In the rotary drive of a sewer hammer, a steel ring is clamped between two friction faces and slips when the cutting head is caught. This part is the front face. It is also the stop for the returning piston.

Requirements:
- It lies in a bore of 84 mm, under a clamp of 20 kN.
- In front: the end of a fixed bronze bush, 75 to 84 mm across, with two opposite dogs 11.8 mm wide and 2 mm high.
- Behind: the hardened ring, 68 to 84 mm across. It slips at 230 N m, half of it on this part, which must not turn.
- The piston's flange, 74 mm across, lands on the front with up to 19.1 kN.
- A bar of up to 42 mm passes through the middle. Water leaves it sideways here and must get out.
- It runs in water only. 40 a year.

Bronze suits both jobs, slipping against hardened steel and catching a steel or bronze flange in water. The washer is turned from cored phosphor bronze bar, 83.9 mm outside and 8 mm thick.

Its share of the slip torque is 115 N m. Friction on the bush's end face holds about that much by itself: 20 kN × 0.15 × 39.7 mm = 119 N m. Two slots, 12 mm wide and 2.2 mm deep, fit over the dogs and take whatever friction doesn't.

The bore of 56 mm leaves 7 mm round the bar for the water. It also leaves the piston's flange a landing band from 57 to 73 mm, where 19.1 kN makes 13 MPa beside the slots. The ring supports the washer only from 68 mm outward, so the inner part must carry the landing in shear: 19.1 kN / (π × 68 × 8 − 2 × 12 × 2.2) is 12 MPa.

CAD program (FreeCAD, mm):

```python
"""Friction washer."""

import FreeCAD as App
import Part
from FreeCAD import Vector

SLIP = 0.1  # play of the washer in its bore, on the diameter
CLUTCH_D = 84
WASHER_BORE = 56
WASHER_T = 8
KEY_W, KEY_H, KEY_ROOM = 12, 2, 0.2  # width of the slots, height of the bush's dogs, and the dogs' room in the slots


def bush(bore, outside, length, chamfer=0.5):
    inner, outer = bore / 2, outside / 2
    points = [
        Vector(inner + chamfer, 0, 0),
        Vector(outer - chamfer, 0, 0),
        Vector(outer, 0, chamfer),
        Vector(outer, 0, length - chamfer),
        Vector(outer - chamfer, 0, length),
        Vector(inner + chamfer, 0, length),
        Vector(inner, 0, length - chamfer),
        Vector(inner, 0, chamfer),
    ]
    half_section = Part.Face(Part.makePolygon(points + points[:1]))
    return half_section.revolve(Vector(0, 0, 0), Vector(0, 0, 1), 360)


washer = bush(WASHER_BORE, CLUTCH_D - SLIP, WASHER_T)
key_depth = KEY_H + KEY_ROOM
slots = Part.makeBox(CLUTCH_D, KEY_W, 2 * key_depth, Vector(-CLUTCH_D / 2, -KEY_W / 2, -key_depth))

result = washer.cut(slots)
Part.show(result)
```
